- Closes the back of one mains outlet and keeps three strips apart: line, neutral and earth. 80,000 a year, at a pitch of 48.5.
- Datum: outlet's face and centre; x across, y along the row.
- Outlet: back at 21.5, half-width 14.6. A barb at mid-length of each long side, 5 wide, reaches x ±15.5 and catches at depth 18.5.
- Strips: 0.8 thick, on edge, depth 27.1 to 33.4, at x 7, 1 and -7. Each has a foot at y 6.5, -6.5 and 0 respectively, with its underside at depth 22.9. The feet need backing: plug blades push with up to 50 N.
- Insulated terminals on the strips at the row's ends: 4.3 wide, down to depth 34.7.
- Housing: ribs at x ±17, floor at depth 43.1.
- Flame-retardant; fitted without tools.

The cover has to insulate, carry a push and snap on, which suits a moulding in PA6-GF30 V0.

The terminals set its depth: the floor lies at 34.9, just behind them. It is 48 long, which leaves 0.5 between neighbours. Side walls stand on the outlet's back. Two barriers at x ±4 separate the strips and end at 22.9, right under the feet, so they also take the blades' push.

Three forks hold the strips upright. Each slot is 1.0 wide at its foot, with a flared lead-in.

Two loops, 11 wide and 1.4 thick, snap over the barbs. Each springs out by about 0.7 over a length of 17, a strain of 1.5 x 1.4 x 0.7 / 17² = 0.5%. Their outsides lie at x 16.1, clear of the housing's ribs by 0.9.

The loops' windows widen by 3° and run out through the floor, so one mould half reaches through and no slide is needed.

The model, in FreeCAD:

```python
"""Rear cover."""

import math

import FreeCAD as App
import Part
from FreeCAD import Vector

DRAFT, SHUT_OFF = 0.5, 3  # degrees, on all mouldings; where one half of a mould shuts on the other
INSIDE_R = 0.75  # half a wall, in the hidden corners of outlet and rear cover
PLAY = 0.1
CATCH_GAP = 0.25
POLE_X, POLE_Y = 4, 6.5
BACK = 21.5
LATCH_W = 5
COVER_CATCH = 18.5
POLES = {"line": (POLE_X, POLE_Y, 180), "neutral": (POLE_X, -POLE_Y, 0), "earth": (-POLE_X, 0, 0)}  # x, y, and the turn of contact and bus
LEAF_T = 0.6
HEEL_DEPTH = BACK + LEAF_T
BUS_T = 0.8
BUS_OFFSET = 3
COVER_W, COVER_L, COVER_T, COVER_FLOOR = 29.2, 48, 1.4, 34.9
LOOP_X, LOOP_W, LOOP_BAR, LOOP_ROOM = 15.4, 11, 2.5, 14
FORK_W, FORK_H, FORK_SILL, FORK_LEAD = 5.4, 7.5, 1.2, 1  # a fork holds each bus upright at its foot


def floor_plate(width, length):
    return Part.makeBox(width, length, COVER_T, Vector(-width / 2, -length / 2, -COVER_FLOOR - COVER_T))


def drafted_blocks(places, width, length, height, draft=DRAFT):
    """Blocks that stand on the floor and narrow upwards by the draft."""
    inset = height * math.tan(math.radians(draft))
    x, y = width / 2, length / 2
    blocks = []
    for px, py in places:
        # a wedge narrows along its own y, which is turned upright here
        block = Part.makeWedge(-x, 0, -y, -y + inset, -x + inset, x, height, y, y - inset, x - inset)
        block.Placement = App.Placement(Vector(px, py, -COVER_FLOOR), App.Rotation(Vector(1, 0, 0), 90))
        blocks.append(block)
    return blocks


def rectangle(x, width, length, z):
    corners = [(-1, -1), (1, -1), (1, 1), (-1, 1), (-1, -1)]
    return Part.makePolygon([Vector(x + u * width / 2, v * length / 2, z) for u, v in corners])


def bus_places():
    return [
        (x - BUS_OFFSET * math.cos(math.radians(turn)), y - BUS_OFFSET * math.sin(math.radians(turn)))
        for x, y, turn in POLES.values()
    ]


def both_sides(x):
    return [(x, 0), (-x, 0)]


def floor_edges(shape, x, y):
    """Selects the edges on top of the floor whose centres lie within x and y of the middle."""
    edges = []
    for edge in shape.Edges:
        centre = edge.CenterOfMass
        if abs(centre.x) < x and abs(centre.y) < y and abs(centre.z + COVER_FLOOR) < 0.05:
            edges.append(edge)
    return edges


def loops():
    """The rear cover's two loops, which snap over the outlet's barbs, on a strip of its floor."""
    uprights = drafted_blocks(both_sides(LOOP_X), COVER_T, LOOP_W, COVER_FLOOR - COVER_CATCH + LOOP_BAR)
    strip = floor_plate(2 * LOOP_X + COVER_T, LOOP_W).multiFuse(uprights).removeSplitter()
    return strip.makeFillet(INSIDE_R, floor_edges(strip, LOOP_X, 1))


def loop_window(x):
    """It widens right through the rear cover's floor, so that its mould needs no slide."""
    width, length = COVER_T, LATCH_W + 2 * CATCH_GAP
    drop = COVER_FLOOR + COVER_T - COVER_CATCH + CATCH_GAP
    spread = 2 * drop * math.tan(math.radians(SHUT_OFF))
    top = -COVER_CATCH + CATCH_GAP
    return Part.makeLoft(
        [rectangle(x, width, length, top), rectangle(x, width + spread, length + spread, top - drop)],
        True,  # solid
        True,  # ruled
    )


slot = BUS_T / 2 + PLAY

# side walls, which stand on the outlet's back
walls = drafted_blocks(both_sides((COVER_W - COVER_T) / 2), COVER_T, COVER_L, COVER_FLOOR - BACK)
# barriers between the buses, which also back the contacts
barriers = drafted_blocks(both_sides(POLE_X), COVER_T, COVER_L, COVER_FLOOR - HEEL_DEPTH - BUS_T)
forks = drafted_blocks(bus_places(), FORK_W, COVER_T, FORK_H)

cover = floor_plate(COVER_W, COVER_L).multiFuse(walls + barriers + forks).removeSplitter()
cover = cover.makeFillet(
    INSIDE_R, floor_edges(cover, (COVER_W - COVER_T) / 2, COVER_L / 2 - 0.5)
)  # the roots of all these
long_bottom_edges = [
    edge
    for edge in cover.Edges
    if abs(edge.CenterOfMass.z + COVER_FLOOR + COVER_T) < 0.01 and edge.BoundBox.XLength < 0.01
]
cover = cover.makeFillet(COVER_T - PLAY, long_bottom_edges)

half_slot = [
    (slot, FORK_SILL),
    (slot + PLAY / 2, FORK_H - FORK_LEAD),
    (slot + FORK_LEAD, FORK_H),
]
outline = half_slot + [(-u, v) for u, v in reversed(half_slot)]
for x, y in bus_places():
    points = [Vector(x + u, y - COVER_T, -COVER_FLOOR + v) for u, v in outline + outline[:1]]
    cover = cover.cut(Part.Face(Part.makePolygon(points)).extrude(Vector(0, 2 * COVER_T, 0)))

# room for the loops
room = drafted_blocks(both_sides(COVER_W / 2), 4 * COVER_T, LOOP_ROOM, COVER_FLOOR - BACK, -DRAFT)
for side in room:
    cover = cover.cut(side)
cover = cover.fuse(loops()).removeSplitter()
for x in (LOOP_X, -LOOP_X):
    cover = cover.cut(loop_window(x))

result = cover.removeSplitter()
Part.show(result)
```
